- Carries the front idler wheel of a robot's track and lets a technician set the track's tension.
- Side plate: 3 mm aluminium with a horizontal slot 12.5 mm wide, whose end centres are 10 mm apart. The spacer must slide along it without dropping, then stay where it is clamped.
- Behind the plate, a thick washer and a lock nut on an M4 stainless screw pull the stack together.
- Wheel bearing: its face is 20.5 mm from the plate's outer face; inner ring 6.9 mm across, turning outer ring from 7.4 mm.
- Track pull on the wheel: about 180 N when reversing hard, 30.5 mm outside the plate.
- Moved only at service; dusty surroundings.
- 1,000 a year.

The spacer has to be guided when loose and held by friction when tight. A spigot of 12.3 mm rides in the 12.5 mm slot and keeps the axle at its height. It is 2 mm long, shorter than the plate is thick, so it never touches the washer behind and the clamp closes on the plate.

A 16 mm foot would rest on less than 2 mm of plate above and below the slot. I make it 24 mm, which gives about 5.5 mm each side. With 2.5 kN from the screw and a friction of 0.15 on both faces of the plate, the clamp holds about 750 N against the 180 N of track pull.

The rest is a 10 mm stem tapering to a 6.8 mm nose that presses on the inner ring only. Every surface is round about one axis, so I turn it from 6061 bar.

The part in build123d (millimetres):

```python
"""Idler spacer."""

from build123d import *

LEAD_IN = 0.3
TRACK_X = 161  # middle plane of a track and of its wheels
DISC_T = 2
WHEEL_POST_L = 16
WHEEL_W = WHEEL_POST_L + 2 * DISC_T
SPACER_D, SPACER_BORE = 10, 4.2
FOOT_T = 3
SPACER_NOSE_D, SPACER_NOSE_L = 6.8, 2  # bears on a bearing's inner ring only
IDLER_FOOT_D = 24
IDLER_SPIGOT_D = 12.3
IDLER_SPIGOT_L = 2
FRAME_X = 130.5  # outer faces of the side plates
SPACER_L = TRACK_X - WHEEL_W / 2 - FRAME_X


def collar(d, thickness):
    """Radius and height of the corners of a chamfered disc that stands on z = 0."""
    return [(d / 2 - LEAD_IN, 0), (d / 2, LEAD_IN), (d / 2, thickness - LEAD_IN), (d / 2 - LEAD_IN, thickness)]


def nose(length):
    return [(SPACER_D / 2, length - SPACER_NOSE_L), (SPACER_NOSE_D / 2, length)]


STEM = [(SPACER_D / 2, FOOT_T), *nose(SPACER_L)]
SPIGOT = [(IDLER_SPIGOT_D / 2 - LEAD_IN, -IDLER_SPIGOT_L), (IDLER_SPIGOT_D / 2, LEAD_IN - IDLER_SPIGOT_L), (IDLER_SPIGOT_D / 2, 0)]
IDLER_SPACER_OUTLINE = SPIGOT + collar(IDLER_FOOT_D, FOOT_T) + STEM
outline = IDLER_SPACER_OUTLINE

with BuildPart() as turned:
    with BuildSketch(Plane.XZ):
        Polygon((SPACER_BORE / 2, outline[0][1]), *outline, (SPACER_BORE / 2, outline[-1][1]), align=None)
    revolve(axis=Axis.Z)
    chamfer(turned.edges().filter_by(GeomType.CIRCLE).group_by(SortBy.RADIUS)[0], LEAD_IN)

result = turned.part
```
